Design the housing of a three-jaw air gripper. It is the cylinder, guides the jaws and bolts to a robot. Heights are from the robot's face; jaws lie at 0°, 120° and 240°.

- Robot: 34 mm spigot, under 2 mm high. On a 44 mm circle: M4 screws from the front at 60°, 180°, 300°, M4 from behind under the jaws, two opposed 3 mm dowels at 277.5° and 97.5°.
- Piston: 31.9 mm, front stop at 22.5; an 18 mm well in its front reaches back to 17.5.
- Rod: 9.92 mm, lip seal 10 × 13 × 2.1.
- Rear cap: 33.95 mm, from 3.2 to 7.35, on a 34 mm internal ring.
- Jaws: feet 14 × 5.94, soles at 30.53, necks 7.97.
- Cam: hub 14 across, arms 7 wide to radius 11.3, between 26.6 and 39.5.
- Cover: 26.7 × 1, three M2 screws on 20.5.
- Two M5 fittings; four switches, slots 5/6.2 wide, 6.3 deep.

Air 0.6 MPa; 98 N per finger at height 74. 2,000 yearly.

The switch slots set the diameter: 16 mm of bore radius, 3.7 mm of wall and 6.3 mm of slot make 26 mm, so the body is 52 mm across. At the cap's seat only 2.7 mm of wall is left, and the hoop stress there is 0.6 × 17 / 2.7 = 3.8 MPa.

I use 6061-T6 extrusion with the four undercut slots in its profile. At 2,000 a year that saves cutting them. The slug is turned at both ends, milled for guides, pockets and ports, then hard anodised, since jaws and rod slide directly on it.

The guides are 6 mm high with an 8.03 mm neck, giving 0.06 mm of play before coating. The rod seal sits in a 17 mm boss behind the end wall. This leaves a 4.7 mm bearing land between seal and cam chamber without lengthening the body.

Front screws sit in open pockets 7.8 mm wide and 9 mm deep. Both ports share the sector at 300°, which has no switch slots. The rear mouth of the cap seat doubles as the spigot's recess.

The model, in build123d:

```python
"""Body."""

from math import cos, radians, sin, tan
from build123d import *

BODY_D, BODY_H = 52, 41
RIM_W, RIM_H = 2.5, 1.5
BREAK = 0.3
SECTOR = 60  # from a jaw to the mounting hole beside it
GROOVED_SECTORS, PORT_SECTOR = (60, 180), 300
GROOVE_SPREAD = 19.5
GROOVE_ANGLES = [sector + side * GROOVE_SPREAD for sector in GROOVED_SECTORS for side in (-1, 1)]
GROOVE_MOUTH, GROOVE_W = 5, 6.2
GROOVE_FLOOR_R, GROOVE_LIP_R = 19.7, 23.3
BOLT_CIRCLE, MOUNT_HOLE_D = 44, 4.5
POCKET_W = 7.8  # 8 would leave only a skin beside the switch grooves
POCKET_DEPTH, POCKET_FILLET, POCKET_BREAK = 9, 0.2, 0.2
MOUNT_THREAD, MOUNT_THREAD_DEPTH = 4, 6
DOWEL_D, DOWEL_DEPTH, DOWEL_SLOT_L = 3, 3, 4  # 3 H9
DOWEL_ANGLE = PORT_SECTOR - 22.5
JAW_OPEN_R = 32.4
GUIDE_Z, GUIDE_H, GUIDE_W, GUIDE_PLAY = 30.5, 6, 14.4, 0.06  # the coats take half of the play
PAD_W = 7.97
GUIDE_NECK_W = PAD_W + GUIDE_PLAY
CHAMBER_Z, CHAMBER_D, CHAMBER_ARM_R, CHAMBER_ARM_W = 26, 16, 15, 7.8
RECESS_D = 27
RECESS_BREAK = 0.1
COVER_T = 1
COVER_Z = BODY_H - COVER_T
SCREW_CIRCLE = 20.5
SCREW_D = 2
SCREW_THREAD_DEPTH = 5
BORE, ROD_HOLE_D = 32, 10
WALL_Z = 22.5  # front end of the bore
SEAT_D, SEAT_Z = 34.05, 7.5  # cap seat; its mouth is the centring recess, 34 H9 once anodised
LEAD_W, LEAD_L = 0.3, 0.8  # 20 degree lead-in for the seals on bore and cap seat
RING_Z = 2
RING_GROOVE_D, RING_GROOVE_W = 35.7, 1.35  # JIS B 2804
ROD_BOSS_D, ROD_BOSS_Z = 17, 17.7
ROD_GROOVE_Z, ROD_GROOVE_D, ROD_GROOVE_W = 18.5, 13, 2.5  # JIS B 2406 groove P10
ROD_LIP_D = 10.6  # the lip that keeps the seal in stands clear of the rod
OPEN_PORT, CLOSE_PORT = (PORT_SECTOR + 15, 9), (PORT_SECTOR - 22.5, 24.5)
PORT_THREAD, PORT_THREAD_DEPTH = 5, 5
SPOT_D, SPOT_R = 9.5, 25.4
PASSAGE_D = 1.5
RISER_R, RISER_D, RISER_DEPTH = 13.5, 2, 3  # joins the closing port to the rod side
PITCH = {2: 0.4, 4: 0.7, 5: 0.8}  # ISO metric coarse
DRILL_POINT = 140
RUN_OUT = 2  # pitches drilled past a blind thread
MOUTH = {2: 2.6, 4: 4.3, 5: 5.2}  # countersink of each thread
UPRIGHT = (Align.CENTER, Align.CENTER, Align.MIN)
OUTWARD = (Align.MIN, Align.CENTER)


def polar(radius, angle, z=0):
    return (radius * cos(radians(angle)), radius * sin(radians(angle)), z)


def point_length(d):
    """Length of a drill's cone."""
    return d / 2 / tan(radians(DRILL_POINT / 2))


def turned(*outline):
    """A solid of revolution about z, from (radius, height) corners."""
    with BuildPart(mode=Mode.PRIVATE) as solid:
        with BuildSketch(Plane.XZ):
            Polygon(*outline, align=None)
        revolve(axis=Axis.Z)
    return solid.part


def drilled_hole(d, depth):
    """A blind hole down from z = 0."""
    return turned((0, 0), (d / 2, 0), (d / 2, -depth), (0, -depth - point_length(d)))


def tapped_hole(d, depth):
    """A countersunk blind thread down from z = 0, with its tap drill."""
    core, drilled, mouth = d - PITCH[d], depth + RUN_OUT * PITCH[d], MOUTH[d]
    return turned((0, 0), (mouth / 2, 0), (d / 2, (d - mouth) / 2), (d / 2, -depth), (core / 2, -depth),
                  (core / 2, -drilled), (0, -drilled - point_length(core)))


radius, ring_top = BODY_D / 2, RING_Z + RING_GROOVE_W
cover_thread, mount_thread = tapped_hole(SCREW_D, SCREW_THREAD_DEPTH), tapped_hole(MOUNT_THREAD, MOUNT_THREAD_DEPTH)
port_thread, riser = tapped_hole(PORT_THREAD, PORT_THREAD_DEPTH), drilled_hole(RISER_D, RISER_DEPTH)
passage = drilled_hole(PASSAGE_D, SPOT_R - RISER_R)
with BuildPart() as body:
    # Barrel with cap seat, bore, rod bearing, cam chamber and cover recess
    with BuildSketch(Plane.XZ):
        Polygon((SEAT_D / 2 + BREAK, 0), (radius - BREAK, 0), (radius, BREAK), (radius, BODY_H - RIM_H), (radius - RIM_W, BODY_H),
                (RECESS_D / 2 + RECESS_BREAK, BODY_H), (RECESS_D / 2, BODY_H - RECESS_BREAK), (RECESS_D / 2, COVER_Z),
                (CHAMBER_D / 2 + BREAK, COVER_Z), (CHAMBER_D / 2, COVER_Z - BREAK), (CHAMBER_D / 2, CHAMBER_Z),
                (ROD_HOLE_D / 2 + BREAK, CHAMBER_Z), (ROD_HOLE_D / 2, CHAMBER_Z - BREAK),
                (ROD_HOLE_D / 2, ROD_GROOVE_Z), (ROD_LIP_D / 2, ROD_GROOVE_Z), (ROD_LIP_D / 2, ROD_BOSS_Z + BREAK), (ROD_LIP_D / 2 + BREAK, ROD_BOSS_Z),
                (ROD_BOSS_D / 2, ROD_BOSS_Z), (ROD_BOSS_D / 2, WALL_Z),
                (BORE / 2, WALL_Z), (BORE / 2, SEAT_Z + LEAD_L), (BORE / 2 + LEAD_W, SEAT_Z),
                (SEAT_D / 2, SEAT_Z), (SEAT_D / 2, ring_top + LEAD_L), (SEAT_D / 2 + LEAD_W, ring_top),
                (RING_GROOVE_D / 2, ring_top), (RING_GROOVE_D / 2, RING_Z), (SEAT_D / 2, RING_Z), (SEAT_D / 2, BREAK), align=None)
        with Locations((0, ROD_GROOVE_Z)):
            Rectangle(ROD_GROOVE_D / 2, ROD_GROOVE_W, align=Align.MIN, mode=Mode.SUBTRACT)
    revolve(axis=Axis.Z)

    # Switch grooves
    with BuildSketch():
        with Locations(*[Rot(0, 0, angle) * Pos(GROOVE_FLOOR_R, 0) for angle in GROOVE_ANGLES]):
            Rectangle(GROOVE_LIP_R - GROOVE_FLOOR_R, GROOVE_W, align=OUTWARD)
            Rectangle(radius, GROOVE_MOUTH, align=OUTWARD)
    extrude(amount=BODY_H, mode=Mode.SUBTRACT)

    # Jaw guides, and room under them for the cam's keys
    for width, height in ((GUIDE_W, GUIDE_H), (GUIDE_NECK_W, BODY_H - GUIDE_Z)):
        with BuildSketch(Plane.XY.offset(GUIDE_Z)):
            with PolarLocations(0, 3):
                Rectangle(JAW_OPEN_R, width, align=OUTWARD)
        extrude(amount=height, mode=Mode.SUBTRACT)
    with BuildSketch(Plane.XY.offset(CHAMBER_Z)):
        with PolarLocations(CHAMBER_ARM_R / 2, 3):
            SlotOverall(CHAMBER_ARM_R, CHAMBER_ARM_W)
    extrude(amount=GUIDE_Z - CHAMBER_Z, mode=Mode.SUBTRACT)

    # Mounting holes under open pockets for the screw heads; the thin posts left beside the switch grooves carry no working load
    with BuildPart(mode=Mode.PRIVATE) as pocket:
        with BuildSketch(Plane.XY.offset(-POCKET_DEPTH)):
            SlotCenterPoint((POCKET_W / 2, 0), (0, 0), POCKET_W)
        extrude(amount=POCKET_DEPTH)
        fillet(pocket.edges().group_by(Axis.Z)[0], POCKET_FILLET)
        with BuildSketch(Plane.XY):
            SlotCenterPoint((POCKET_W / 2, 0), (0, 0), POCKET_W + 2 * POCKET_BREAK)
        extrude(amount=-POCKET_BREAK, taper=45)
    with Locations((0, 0, BODY_H)):
        with PolarLocations(BOLT_CIRCLE / 2, 3, SECTOR):
            add(pocket.part, mode=Mode.SUBTRACT)
    with Locations(Pos(0, 0, BODY_H - POCKET_DEPTH), Rot(180, 0, 0)):
        with PolarLocations(BOLT_CIRCLE / 2, 3, SECTOR):
            CounterSinkHole(MOUNT_HOLE_D / 2, MOUNT_HOLE_D / 2 + POCKET_BREAK, counter_sink_angle=90)

    # Threads for the cover
    with Locations((0, 0, COVER_Z)):
        with PolarLocations(SCREW_CIRCLE / 2, 3, SECTOR):
            add(cover_thread, mode=Mode.SUBTRACT)

    # Rear threads, dowel hole and dowel slot
    with PolarLocations(BOLT_CIRCLE / 2, 3):
        add(mount_thread, rotation=(180, 0, 0), mode=Mode.SUBTRACT)
    with BuildSketch(Plane.XY.rotated((0, 0, DOWEL_ANGLE))):
        with Locations((BOLT_CIRCLE / 2, 0)):
            Circle(DOWEL_D / 2)
        with Locations((-BOLT_CIRCLE / 2, 0)):
            SlotOverall(DOWEL_SLOT_L, DOWEL_D)
    extrude(amount=DOWEL_DEPTH, mode=Mode.SUBTRACT)
    chamfer(body.edges(Select.LAST).group_by(Axis.Z)[0], BREAK)

    # Ports and air passages
    with Locations(*[Plane(polar(SPOT_R, angle, z), z_dir=polar(1, angle)) for angle, z in (OPEN_PORT, CLOSE_PORT)]):
        Cylinder(SPOT_D / 2, SPOT_D, align=UPRIGHT, mode=Mode.SUBTRACT)
        add(port_thread, mode=Mode.SUBTRACT)
        add(passage, mode=Mode.SUBTRACT)
    with Locations(polar(RISER_R, CLOSE_PORT[0], WALL_Z)):
        add(riser, rotation=(180, 0, 0), mode=Mode.SUBTRACT)

result = body.part
```
